At each end of a belt axis a housing holds the belt pulley and takes a motor on either flank. Heights are from the base, widths from the middle; the shaft lies crosswise at height 45.

- Pulley: flanges 58 across at ±21 to ±23, their hubs 52 across from there to the bearings; two bearings 45 x 75 x 10, inner faces at ±38.5, each with a 0.5 shim and a bore circlip. Shaft load 3,900 N.
- Belt 40 wide, its back at heights 17.6 and 72.4.
- Motor faces at ±60: spigot 80 H7; four M8, ±38 along the axis, heights 13 and 72. Sealing air must be able to enter. Into the recess of a flank without a motor snaps a cover disc, 79.2 across and 80.9 over its bead.
- Profile end: two M8 x 110 screws at ±31, height 13.5; 5 mm dowels at ±51, height 5.
- Cover strip 68 wide at height 76, held 9 deep under a 1 mm clamp by M6 screws at ±32.
- Buffer stems 5 mm, at ±24, height 83.
- Outer end: M8 at ±40, 9 mm sleeves at ±20, height 22.

4,000 a year.

The shaft's bore runs right across, so I saw the housing from a hollow 6063-T6 extrusion whose hole follows the shaft. Milling does the rest, and both bearing seats are finished in one set-up to keep them in line.

Between the seats the cavity is 60 across, 1 mm clear of the flanges all round. Keeping it that small leaves 15 mm of floor, against 7.5 under the seats, to carry the preload of the long screws. These pass between belt and bearings, where their holes break 3 mm into the cavity and the screws clear the flanges' hubs by 1.5. Beyond each circlip groove 4.7 mm of full bore remains to back the ring.

A window of 52 x 58 lets both belt runs in. The strip's slot is 1.5 high and cut with a 32 mm slitting saw, so it is 92 wide at the face and still takes the strip's corners 9 mm in. One M8 hole on each flank is drilled on into the window for sealing air. Both flanks are alike, so the motor fits on either.

The part in CadQuery (millimetres):

```python
"""Pulley housing, drawn about its shaft: z = 0 lies 45 above the base, and the joint face, on the profile's end, looks toward -x.

Heights named _Z count from the base.
"""

import math
import cadquery as cq

PITCH = {4: 0.7, 5: 0.8, 6: 1, 8: 1.25}
CORE = {4: 3.3, 5: 4.2, 6: 5, 8: 6.8}
CLEAR = {4: 4.5, 6: 6.6, 8: 9}
DRILL_POINT = 140
LEAD = 0.5  # lead-in chamfer of holes, bores and spigots
SEAT_D, SEAT_DEPTH = 9, 2.1  # H7 seat of a centring sleeve ZBH-9
PROFILE_H = 76
HOUSING_L, HOUSING_W, HOUSING_H = 100, 120, 91
CROWN_X, CROWN_END_Z, HOUSING_EDGE, JOINT_EDGE = 7, 83.5, 0.8, 0.4
SHAFT_Z = 45
RECESS_D, RECESS_DEPTH = 80, 3.1  # H7 spigot of the motor kit
RELIEF_D, RELIEF_W = 81.6, 1  # at its floor; takes the bead of a cover disc, with room for it to grow
CAVITY_D = 60  # between the bearing seats; its floor carries the preload of the housing screws
SEAT_FIT, END_PLAY = 0.02, 0.1  # bearing seats in the upper half of H7; each outer ring clear of its shoulder
MOTOR_HOLE_X, MOTOR_HOLE_Z, MOTOR_THREAD = 38, (13, 72), 14
AIR_WAY_D, AIR_WAY_L = 4, 40  # sealing air, into the belt window
FOOT_HOLE_Y, FOOT_SEAT_Y, FOOT_Z, FOOT_THREAD = 40, 20, 22, 12
TIE_Y = 31
TIE_Z = 13.5
TIE_SINK_D = 14
TIE_SINK = 8.4
WINDOW_W, WINDOW_Z, WINDOW_R, WINDOW_DEPTH = 52, (15.5, 73.5), 6.5, 46
DOWEL_D = 5
DOWEL_Y = 51
DOWEL_Z = 5
DOWEL_IN = 9
STRIP_SLOT_W, STRIP_SLOT_H, STRIP_SLOT_DEPTH, STRIP_SAW_D = 92, 1.5, 10, 32
STRIP_SCREW_IN, STRIP_SCREW_Y = 5, 32
STRIP_THREAD = 12
STRIP_SPARE = 2
BUFFER_Y = 24
BUFFER_Z = 83
BUFFER_STEM_D = 5
BUFFER_STEM_L = 6
BEARING_D, BEARING_W, BEARING_Y = 75, 10, 38.5
SHIM_T = 0.5
CIRCLIP_GROOVE_D, CIRCLIP_GROOVE_W = 78, 2.65  # with 4.5 of full bore or more beyond it
BEARING_SHOULDER_Y, CIRCLIP_Y = BEARING_Y - END_PLAY, BEARING_Y + BEARING_W + SHIM_T
SIDES = (1, -1)
MOTOR_HOLES = [(end * MOTOR_HOLE_X, z - SHAFT_Z) for end in SIDES for z in MOTOR_HOLE_Z]


def facing(at, way):
    """The place of a hole or screw whose mouth or head looks that way."""
    return cq.Location(cq.Plane(origin=at, normal=way))


def turned(outline):
    """A body of revolution about z from (radius, z) corners."""
    return cq.Workplane("XZ").polyline(outline).close().revolve(360, (0, 0), (0, 1)).val()


def point_length(d):
    return d / 2 / math.tan(math.radians(DRILL_POINT / 2))


def drill_depth(m, thread, spare=3):
    return thread + spare * PITCH[m]


def drilled(d, depth, lead=0):
    """The room of a blind hole, down from z = 0."""
    mouth = [(d / 2 + lead, 0), (d / 2, -lead)] if lead else [(d / 2, 0)]
    return turned([(0, 0), *mouth, (d / 2, -depth), (0, -depth - point_length(d))])


def tapped(m, thread, spare=3):
    """The room of a blind tapped hole with its countersink, drilled spare pitches deeper."""
    r, depth = CORE[m] / 2, drill_depth(m, thread, spare)
    return turned([(0, 0), (m / 2 + 0.2, 0), (m / 2, -0.2), (m / 2, -thread), (r, -thread), (r, -depth), (0, -depth - point_length(2 * r))])


def reamed(d, depth):
    """The room of a blind reamed hole with its lead-in."""
    r = d / 2 - 0.1
    return turned([(0, 0), (d / 2 + 0.3, 0), (d / 2, -0.3), (d / 2, -depth), (r, -depth), (r, -depth - 1), (0, -depth - 1 - point_length(2 * r))])


def sleeve_seat():
    return turned([(0, 0), (SEAT_D / 2 + 0.3, 0), (SEAT_D / 2, -0.3), (SEAT_D / 2, -SEAT_DEPTH), (0, -SEAT_DEPTH)])


def strip_saw_path():
    """Where the middle of the slitting saw runs: its x, and its y at either end."""
    r = STRIP_SAW_D / 2
    return -HOUSING_L / 2 + STRIP_SLOT_DEPTH - r, STRIP_SLOT_W / 2 - math.sqrt(r**2 - (r - STRIP_SLOT_DEPTH) ** 2)


half, flank, bore = HOUSING_L / 2, HOUSING_W / 2, (BEARING_D + SEAT_FIT) / 2
base, top, end = -SHAFT_Z, HOUSING_H - SHAFT_Z, CROWN_END_Z - SHAFT_Z
groove, floor = CIRCLIP_Y, flank - RECESS_DEPTH
seat = [(CAVITY_D / 2, BEARING_SHOULDER_Y), (bore, BEARING_SHOULDER_Y),
        (bore, groove), (CIRCLIP_GROOVE_D / 2, groove), (CIRCLIP_GROOVE_D / 2, groove + CIRCLIP_GROOVE_W), (bore, groove + CIRCLIP_GROOVE_W),
        (bore, floor - LEAD), (bore + LEAD, floor), (RELIEF_D / 2, floor), (RELIEF_D / 2, floor + RELIEF_W), (RECESS_D / 2, floor + RELIEF_W),
        (RECESS_D / 2, flank - LEAD), (RECESS_D / 2 + LEAD, flank), (0, flank)]
saw_x, saw_y = strip_saw_path()

housing = (
    cq.Workplane("XZ")
    .moveTo(half, base)
    .lineTo(-half, base)
    .lineTo(-half, top - JOINT_EDGE)
    .lineTo(JOINT_EDGE - half, top)
    .lineTo(CROWN_X, top)
    .tangentArcPoint((half, end), relative=False)
    .close()
    .extrude(flank, both=True)
    .edges("|Y").edges(">X")
    .chamfer(HOUSING_EDGE)
)

# cavity for the pulley, with a bearing seat, a circlip groove and a motor face at each side
cavity = turned([(r, -z) for r, z in reversed(seat)] + seat)
housing = housing.cut(cavity.moved(facing((0, 0, 0), (0, 1, 0))))
for side in SIDES:
    for x, z in MOTOR_HOLES:
        housing = housing.cut(tapped(8, MOTOR_THREAD).moved(facing((x, side * flank, z), (0, side, 0))))
    air_way = facing((-MOTOR_HOLE_X, side * flank, MOTOR_HOLE_Z[1] - SHAFT_Z), (0, side, 0))
    housing = housing.cut(drilled(AIR_WAY_D, AIR_WAY_L).moved(air_way))

# joint face: belt window, dowels, buffers, slot and screws for the strip
window = (
    cq.Workplane("YZ", origin=(-half, 0, sum(WINDOW_Z) / 2 - SHAFT_Z))
    .rect(WINDOW_W, WINDOW_Z[1] - WINDOW_Z[0])
    .extrude(WINDOW_DEPTH)
    .edges("|X")
    .fillet(WINDOW_R)
)
strip_slot = (
    cq.Workplane("XY", origin=(saw_x, 0, PROFILE_H - SHAFT_Z))
    .slot2D(2 * saw_y + STRIP_SAW_D, STRIP_SAW_D, 90)
    .extrude(STRIP_SLOT_H)
)
housing = housing.cut(window).cut(strip_slot)
for side in SIDES:
    dowel = facing((-half, side * DOWEL_Y, DOWEL_Z - SHAFT_Z), (-1, 0, 0))
    buffer = facing((-half, side * BUFFER_Y, BUFFER_Z - SHAFT_Z), (-1, 0, 0))
    strip_screw = facing((STRIP_SCREW_IN - half, side * STRIP_SCREW_Y, top), (0, 0, 1))
    housing = (
        housing.cut(reamed(DOWEL_D, DOWEL_IN + 1).moved(dowel))
        .cut(drilled(BUFFER_STEM_D, BUFFER_STEM_L + 1, 0.3).moved(buffer))
        .cut(tapped(6, STRIP_THREAD, STRIP_SPARE).moved(strip_screw))
    )

# end face: housing screws, and threads and seats for a foot mount
housing = (
    housing.copyWorkplane(cq.Workplane("YZ", origin=(half, 0, 0)))
    .pushPoints([(side * TIE_Y, TIE_Z - SHAFT_Z) for side in SIDES])
    .cboreHole(CLEAR[8], TIE_SINK_D, TIE_SINK)
)
for side in SIDES:
    foot_hole = facing((half, side * FOOT_HOLE_Y, FOOT_Z - SHAFT_Z), (1, 0, 0))
    foot_seat = facing((half, side * FOOT_SEAT_Y, FOOT_Z - SHAFT_Z), (1, 0, 0))
    housing = housing.cut(tapped(8, FOOT_THREAD).moved(foot_hole)).cut(sleeve_seat().moved(foot_seat))

result = housing
```
